Displacer body for a cryogenic refrigerator. It carries a regenerator up and down an upright 82 mm bore, 25 mm twice a second. Heights are from its foot face.

- **Cap:** M72 × 1.5 male thread, 12 mm long, epoxied in; its shoulder seats at 135 mm and its end at 123 mm. A sliding seal, 74 to 82 mm across, rests on this part's top.
- **Regenerator:** bronze screens, 68 mm across and 93 mm high, between two 3 mm porous discs.
- **Link to the next displacer:** 12 mm rod, top at −1 mm, on a 4 mm cross pin at −7 mm. It must swing slightly.
- **Below:** the copper floor comes within 1.5 mm. A 36 mm bore in it admits the link; the next displacer starts at −16 mm.
- **Gas** must leave sideways and sweep the cylinder wall, which copper surrounds for 38 mm above the floor.
- **Loads:** half a bar end to end; about 60 N on the link, plus seal drag.
- **Temperature:** room at the top, 80 K at the foot, in dry helium.
- **Quantity:** 300 a year.

One end is at room temperature and the other at 80 K, so the wall must conduct little. Phenolic laminate at about 0.3 W/m K leaks 0.3 × 0.00158 m² × 220 K / 0.093 m = 1.1 W along the regenerator. Stainless steel, at about 12 W/m K, would leak about 45 W. The laminate turns and threads well.

The outside is 81.5 mm, 0.25 mm clear of the bore all round. The 68 mm bed leaves a 6.75 mm wall, and 4.5 mm remains beside the cap's thread relief.

The lower disc rests on a ledge at 24 mm. Under it a chamber, 56 mm across and 8 mm deep, gathers the gas for six 5 mm side holes. The lowest 26 mm of the shell is only 80.6 mm across, so this gas runs down a 0.7 mm gap along the wall.

A 24 mm boss under the foot takes the link in a 12.5 mm socket, loose enough to swing. The pin is pressed into the boss and bears 60 / (4 × 11.5) = 1.3 MPa.

The model, in build123d:

```python
"""First shell."""

from math import cos, radians, sin
from build123d import *

EDGE = 0.5
FLANGE_Z, STATION_Z = 364.2, 204.2
COLLAR_H = 50
STATION_FLOOR = 18
THROW, END_GAP = 12.5, 1.5
GUIDE_T = 20
HUB_D = 24
SHELL_1_D, NOSE_1_D, NOSE_1_L, BED_1_D, FLOOR_1, PLENUM_1_D, PLENUM_1 = 81.5, 80.6, 26, 68, 24, 56, 8
HEAD_1 = 5
THREAD_1 = 72
SCREW_1 = 12
OUTLET_1 = 5
LAND = 4
LINK_BORE = 12.5
LINK_SOCKET = 14
LINK_PIN = 4
TOP_1 = FLANGE_Z + COLLAR_H - GUIDE_T - END_GAP - THROW
FOOT_1 = STATION_Z + STATION_FLOOR + END_GAP + THROW
SHELL_1_L = TOP_1 - HEAD_1 - LAND - FOOT_1
SHELL_1 = [(0, 0), (LINK_BORE, 0), (LINK_BORE, -LINK_SOCKET), (HUB_D, -LINK_SOCKET, EDGE), (HUB_D, 0), (NOSE_1_D, 0, 1), (NOSE_1_D, NOSE_1_L),
           (SHELL_1_D, NOSE_1_L + 1), (SHELL_1_D, SHELL_1_L), (THREAD_1, SHELL_1_L), (THREAD_1, SHELL_1_L - SCREW_1 - 2), (BED_1_D, SHELL_1_L - SCREW_1 - 2),
           (BED_1_D, FLOOR_1), (PLENUM_1_D, FLOOR_1), (PLENUM_1_D, FLOOR_1 - PLENUM_1), (0, FLOOR_1 - PLENUM_1)]
SHELL_1_RELIEF = (THREAD_1 + 0.4, SHELL_1_L - SCREW_1 - 2, SHELL_1_L - SCREW_1 + 1)


def polar(r, angle, centre=(0, 0)):
    return centre[0] + r * cos(radians(angle)), centre[1] + r * sin(radians(angle))


def chamfered(outline):
    """The corners of a half section as (radius, z), with its chamfers cut."""
    points, corners = [Vector(p[0] / 2, p[1]) for p in outline], []
    for k, p in enumerate(points):
        sides = (points[k - 1], points[(k + 1) % len(points)])
        corners += [p + (q - p).normalized() * outline[k][2] for q in sides] if len(outline[k]) > 2 else [p]
    return [(p.X, p.Y) for p in corners]


def turned(outline, mode=Mode.ADD):
    revolve(Face(Wire.make_polygon([(r, 0, z) for r, z in chamfered(outline)])), Axis.Z, mode=mode)


def grooved(*grooves, open_to=200):
    for d, low, high in grooves:
        turned([(d, low), (open_to, low), (open_to, high), (d, high)], Mode.SUBTRACT)


def drilled(d, start, way, depth):
    add(Solid.make_cylinder(d / 2, depth, Plane(origin=start, z_dir=way)), mode=Mode.SUBTRACT)


def cross_hole(d, z, angle=0):
    drilled(d, (*polar(-50, angle), z), (*polar(1, angle), 0), 100)


with BuildPart() as shell:
    turned(SHELL_1)
    grooved(SHELL_1_RELIEF, open_to=0)
    for angle in (0, 60, 120):
        cross_hole(OUTLET_1, FLOOR_1 - PLENUM_1 / 2, angle)
    cross_hole(LINK_PIN, -LINK_SOCKET / 2, 90)

result = shell.part
```
